Eight of these stand in a row in an air conditioner's outlet and turn the stream left or right. A finger sets them; they must then stay put in the moving air. Take the top of the pivot's seat as zero.

- Seat: a boss with a 5 mm upright hole, 6.8 mm deep and open below. The seats are 70 mm apart.
- The duct's floor passes 2 mm below the seat's top and rises at 24° towards the fan.
- The fan's axis is 100 mm above and 10 mm upstream; its radius is 48 mm.
- A flat bar, 1.5 mm thick and 8 mm wide, joins all eight. Its 3.2 mm holes are slit so that they can spread. It runs 18 mm downstream of the pivots, with its underside 32 mm up.

Swing: 30° each way. The air is cold and damp. 1.6 million a year.

Friction has to hold the vane, so the pivot is a split pin. Its two legs spread from 4.9 mm at the top to 5.5 mm at the bottom of the 5 mm hole, and press outwards all the time. Barbs of 6.1 mm below the seat keep it from lifting out.

PP suits legs that stay bent and a blade that gets wet. The mould parts through the middle of blade and pins, which needs no slides.

The blade is 1.5 mm thick and 50 mm long. Its lower edge climbs with the duct's floor, and its top stays about 12 mm off the fan. A step at 32 mm carries the bar. There a 3 mm pin passes the bar's hole, and its 3.9 mm head snaps through the slit eye with 0.2 mm of play, so the joint turns freely and the friction stays at the pivot.

The part in FreeCAD (millimetres):

```python
"""Vane. The two springy legs of its pivot press on the hole of its seat in the duct's floor, so that it stays where it is set."""

import FreeCAD as App
import Part
from FreeCAD import Vector

PIN_D = 5
VANE_ARM = 18
SEAT_L = 6.8
LINK_Z = 32
LINK_T = 1.5


def lathed(*points):
    """A section (r, z) turned about z."""
    section = Part.makePolygon([Vector(r, 0, z) for r, z in points + points[:1]])
    return Part.Face(section).revolve(Vector(0, 0, 0), Vector(0, 0, 1), 360)


r = PIN_D / 2
outline = [(-24, -6), (-7, 1), (4, 1), (26, 14), (26, 37), (-9, 42), (-10, LINK_Z), (-24, LINK_Z), (-24, -6)]
blade = Part.Face(Part.makePolygon([Vector(-0.75, y, z) for y, z in outline])).extrude(Vector(1.5, 0, 0))
blade = blade.makeFillet(2, [e for e in blade.Edges if e.BoundBox.XLength > 1])
pivot = lathed((0, 2), (4, 2), (4, 0), (r - 0.05, 0), (r + 0.25, -SEAT_L - 0.1), (r + 0.55, -SEAT_L - 0.1), (r - 0.4, -SEAT_L - 3), (0, -SEAT_L - 3))
slot = Part.makeBox(8, 2.2, 11.5, Vector(-4, -1.1, -12))
link_pin = lathed((0, -3), (1.5, -3), (1.5, LINK_T + 0.2), (1.95, LINK_T + 0.2), (1.1, LINK_T + 2.2), (0, LINK_T + 2.2))

vane = (
    blade
    .fuse(pivot)
    .cut(slot)
    .fuse(link_pin.translated(Vector(0, -VANE_ARM, LINK_Z)))
    .removeSplitter()
)

result = vane
Part.show(result)
```
